- Sits under the screw heads where a leg plate of a walking robot is bolted to a joint's output.
- The plate is 8 mm aluminium with a 20 mm centre hole. Six M5 screws with 8.5 mm heads stand on a 42 mm circle, the first at 0°.
- Two 5 mm dowels lie on the same circle at 90° and 270°. Their holes run right through the plate, and the dowels end 3 mm below its outer face. They must not work their way out.
- Peak torque through the joint: 120 N m, reversing at every step.
- The screws come out whenever the leg is opened.
- Six parts a year; dry indoor use.

One ring under all six heads does more than six loose washers, because it also covers the dowel holes. I give it screw holes only, so the dowels stay trapped however often the torque reverses.

It is 56 mm across, which leaves 2.75 mm outside the screw heads, and 5 mm thick, so it stays flat between the screws. The heads turn on this part when the leg is opened, and it wears in place of the plate.

The ring carries no joint torque itself; dowels and clamped faces do that underneath. Plain 6061-T6 is therefore enough, turned from bar with the six 5.5 mm holes drilled in a jig. A 30 mm boss with a 10 mm bore stands 5 mm out of the middle, 1.75 mm clear of the heads.

The part in build123d (millimetres):

```python
"""Hub washer."""

from math import cos, radians, sin
from types import SimpleNamespace as Sizes
from build123d import *

CLEAR = {1.6: 1.8, 2: 2.4, 2.5: 2.9, 3: 3.4, 4: 4.5, 5: 5.5}
LEAD_IN = 0.5
SMALL = Sizes(
    name="Small", reducer="Small", motor="Small", od=54, seat=52, sleeve=58, head=37, head_t=7, pilot=12, neck=24, seal=30, lip=4, bearing=(20, 36, 8), nut=(26, 30), hub_out=3,
    ring=50, ring_t=6, cup=35, cup_l=23.5, boss=23, cup_bore=6, stator=38, stator_l=14, rotor=22, watts=50, shaft="Rotor shaft", tail=(38, 11), taper=0, window=48, read_at=-45,
    output=Sizes(m=4, n=4, circle=29, start=45, dowel=4, dowel_at=0), stack=Sizes(m=3, n=4, circle=44, start=0, length=45, dowel=(3, 16), dowel_at=22.5),
    flex=Sizes(m=3, n=4, circle=13, start=0, length=10), radial=Sizes(m=3, angles=(45, 135, 225, 315), z=5, grip=5, dowel=(4, 8), dowel_at=67.5), cap_screws=None,
    foot=Sizes(m=4, reach=40, width=38, depth=30, spread=(24, 16)), fork=Sizes(name="Small", reach=43, width=36, front=30, back=30, ear=44, idle=60, boss=0, heads="Button"))
MEDIUM = Sizes(
    name="Medium", reducer="Medium", motor="Medium", od=65, seat=62, sleeve=68, head=43, head_t=7, pilot=12, neck=28, seal=35, lip=4, bearing=(25, 41, 8), nut=(31, 35), hub_out=3,
    ring=60, ring_t=6.5, cup=43, cup_l=26.5, boss=27, cup_bore=8, stator=38, stator_l=22, rotor=22, watts=60, shaft="Medium rotor shaft", tail=(38, 8), taper=0, window=53, read_at=-45,
    output=Sizes(m=4, n=4, circle=34, start=45, dowel=4, dowel_at=90), stack=Sizes(m=4, n=4, circle=54, start=0, length=50, dowel=(3, 16), dowel_at=22.5),
    flex=Sizes(m=4, n=6, circle=16, start=0, length=12), radial=SMALL.radial, cap_screws=None,
    foot=Sizes(m=4, reach=44, width=48, depth=32, spread=(24, 16)), fork=Sizes(name="Elbow", reach=50, width=44, front=24, back=39, ear=54, idle=70, boss=5, heads="Button"))
LARGE = Sizes(
    name="Large", reducer="Large", motor="Large", od=75, seat=72, sleeve=80, head=53, head_t=8, pilot=20, neck=35, seal=45, lip=5, bearing=(30, 55, 10), nut=(38, 42), hub_out=3,
    ring=70, ring_t=7.5, cup=51, cup_l=29, boss=34, cup_bore=12, stator=45, stator_l=14, rotor=27, watts=80, shaft="Rotor shaft", tail=(39, 8), taper=9, window=29, read_at=0,
    output=Sizes(m=5, n=6, circle=42, start=0, dowel=5, dowel_at=90), stack=Sizes(m=4, n=6, circle=62, start=30, length=55, dowel=(4, 16), dowel_at=45),
    flex=Sizes(m=4, n=6, circle=21, start=30, length=12), radial=Sizes(m=4, angles=(60, 120, 240, 300, 0, 180), z=5.5, grip=6, dowel=(5, 10), dowel_at=75), cap_screws=None,
    foot=Sizes(m=5, reach=62, width=56, depth=40, spread=(38, 22)))
STRONG = Sizes(**vars(LARGE) | dict(motor="Strong", stator=55, rotor=35, watts=125, tail=(49, 8)))
YAW = Sizes(**vars(LARGE) | dict(name="Yaw", od=86, neck=50, seal=60, bearing=(45, 70, 10), nut=(53, 56), hub_out=6, window=38,
                                 stack=Sizes(**vars(LARGE.stack) | dict(length=30)), cap_screws=Sizes(m=3, n=8, circle=77, start=22.5, length=20)))
HEAVY = Sizes(
    name="Heavy", reducer="Heavy", motor="Heavy", od=90, seat=87, sleeve=95, head=61, head_t=10, pilot=20, neck=45, seal=55, lip=5, bearing=(40, 65, 10), nut=(48, 52), hub_out=3,
    ring=85, ring_t=10, cup=63, cup_l=34, boss=44, cup_bore=16, stator=70, stator_l=18, rotor=46, watts=185, shaft="Heavy rotor shaft", tail=(64, 8), taper=9, window=33, read_at=None,
    output=Sizes(m=5, n=6, circle=52, start=0, dowel=5, dowel_at=90), stack=Sizes(m=4, n=12, circle=75, start=15, length=60, dowel=(4, 20), dowel_at=30),
    flex=Sizes(m=5, n=6, circle=29, start=30, length=12), radial=Sizes(**vars(LARGE.radial) | dict(dowel_at=90)), cap_screws=None,
    foot=Sizes(m=5, reach=62, width=56, depth=44, spread=(38, 26)))
SPIGOT = 2
CAN_BEARING = (45, 55, 6)
STATOR_Z = 7
CAN_WALL = 3.5
COVER_T = 2
for size in (SMALL, MEDIUM, LARGE, STRONG, YAW, HEAVY):
    size.cap_z = size.head_t + 1
    size.bearing_z = size.cap_z + size.lip
    size.housing_z = size.bearing_z + size.bearing[2] - SPIGOT
    size.cup_z = size.bearing_z + size.bearing[2] + size.hub_out
    size.nut_t = size.hub_out - 0.5
    size.crown_bore = max(size.boss, size.bearing[0]) + 1
    size.ring_z = size.cup_z + size.cup_l - size.ring_t
    size.gear = size.cup_z + size.cup_l + SPIGOT
    size.read_r = size.od / 2 - 5
    size.can = size.stator + 2 * CAN_WALL
    size.stator_end = STATOR_Z + size.stator_l
    size.cover_z = size.stator_end + 3
    size.motor_l = size.cover_z + COVER_T + size.tail[1]
    size.cover_screws = Sizes(m=1.6 if size.can == CAN_BEARING[0] else 2, n=3, circle=size.stator + 3.2, start=30)  # a can bearing passes over their heads
WASHER_T = 5


def section(outer, bore=(), start=0, edge=LEAD_IN):
    """Half the section of a round piece, its outside corners broken. Steps are (diameter, length), cones (from, to, length)."""
    def run(steps):
        z, points = start, []
        for *d, length in steps:
            points += [(d[0] / 2, z), (d[-1] / 2, z + length)]
            z += length
        return points

    outside = run(outer)
    inside = run(bore or [(0, outside[-1][1] - start)])
    corners = [Vector(p) for p in dict.fromkeys((round(r, 4), round(z, 4)) for r, z in outside + inside[::-1])]
    steps, points = [(round(r, 4), round(z, 4)) for r, z in inside if r < 7.5], []  # inside a narrow bore no tool reaches a step's edge
    for a, b, c in zip(corners[-1:] + corners, corners, corners[1:] + corners[:1]):
        back, on = (a - b).normalized(), (c - b).normalized()
        cut = min(edge, (a - b).length / 3, (c - b).length / 3)
        sharp = b.X == 0 or cut < 0.15 or start < b.Y < round(outside[-1][1], 4) and (b.X, b.Y) in steps
        points += [b + back * cut, b + on * cut] if on.cross(back).Z > 0.9 and not sharp else [b]
    return Plane.XZ * Face(Wire.make_polygon(points))


def circle(pattern):
    """The points of a bolt circle."""
    turns = [radians(pattern.start + 360 * i / pattern.n) for i in range(pattern.n)]
    return [(pattern.circle / 2 * cos(t), pattern.circle / 2 * sin(t)) for t in turns]


def on(points, z=0, down=False):
    """Places on the face at height z; down: that face looks toward -z."""
    return [Pos(x, y, z) * Rot(180 * down, 0, 0) for x, y in points]


def holes(places, d, depth=None):
    with Locations(*places):
        Hole(d / 2, depth)


size = LARGE

with BuildPart() as washer:
    revolve(section([(size.head + 3, WASHER_T), (30, 5)], [(10, WASHER_T + 5)]), Axis.Z)
    holes(on(circle(size.output)), CLEAR[size.output.m])

result = washer.part
```
